- Tread of a driven toy wheel on hard indoor floors. It has to grip, and must not mark the floor.
- Rolling diameter 43 mm, to match the gearing and the other wheels.
- Wheel hub: seat 36.8 mm across and 12 mm wide, tapering by 0.16 mm in radius toward the outside. On it are four ribs at 90°, about 0.7 mm high, that narrow from 1.6 mm at the inside to 1.35 mm at the outside.
- A shoulder of the hub on the inside and a screwed-on cap on the outside, both 40.6 mm across, enclose it.
- Each tyre carries about 1.4 N and passes on up to 0.04 N m.
- A child must not be able to peel it off.
- 200,000 a year.

Grip asks for a soft material, and the numbers for a thermoplastic one, so I mould the tyre in TPE of 60 Shore A. It needs no curing, unlike rubber.

It is a band 12 mm wide. The tread is crowned, 43 mm across in the middle and 40.8 mm at the edges. The edges therefore end almost level with shoulder and cap, and leave fingers nothing to get under. The band is 3.1 mm thick in the middle and 2 mm at its edges, enough to give a little on the floor.

A soft ring on a smooth seat would creep under torque. Four grooves fit over the hub's ribs: 0.04 N m at 18.8 mm radius is 2 N shared by four ribs, so no glue is needed. The grooves have 0.08 mm clearance.

The bore follows the seat's taper with 0.04 mm clearance, so the tyre slides on from the outside by hand. The cap then shuts it in.

The model, in CadQuery:

```python
"""Front tyre."""

import math
import cadquery as cq

WHEEL_R = 21.5
BAND_W = 12
BAND_EDGE_R = 20.4
BAND_SEAT_R = 18.4


def band_keys(grow):
    """Four ribs that key the band to the hub."""
    height = BAND_W + 2 * grow
    length, width = 1.6 + grow, 1.6 + 2 * grow
    draft = height * math.tan(math.radians(0.6))
    key = (
        cq.Workplane("XY", origin=(BAND_SEAT_R + grow / 2, 0, -height / 2))
        .rect(length, width)
        .workplane(offset=height)
        .rect(length - 2 * draft, width - 2 * draft)
        .loft(ruled=True)
    )
    return [key.rotate((0, 0, 0), (0, 0, 1), 90 * k + 45) for k in range(4)]


play = 0.04

edge = BAND_W / 2
band = (
    cq.Workplane("XZ")
    .moveTo(BAND_EDGE_R, -edge)
    .threePointArc((WHEEL_R, 0), (BAND_EDGE_R, edge))
    .lineTo(BAND_SEAT_R + play - 0.08, edge)
    .lineTo(BAND_SEAT_R + play + 0.08, -edge)
    .close()
    .revolve(360, (0, 0, 0), (0, 1, 0))
)
for key in band_keys(play + 0.04):
    band = band.cut(key)

result = band
```
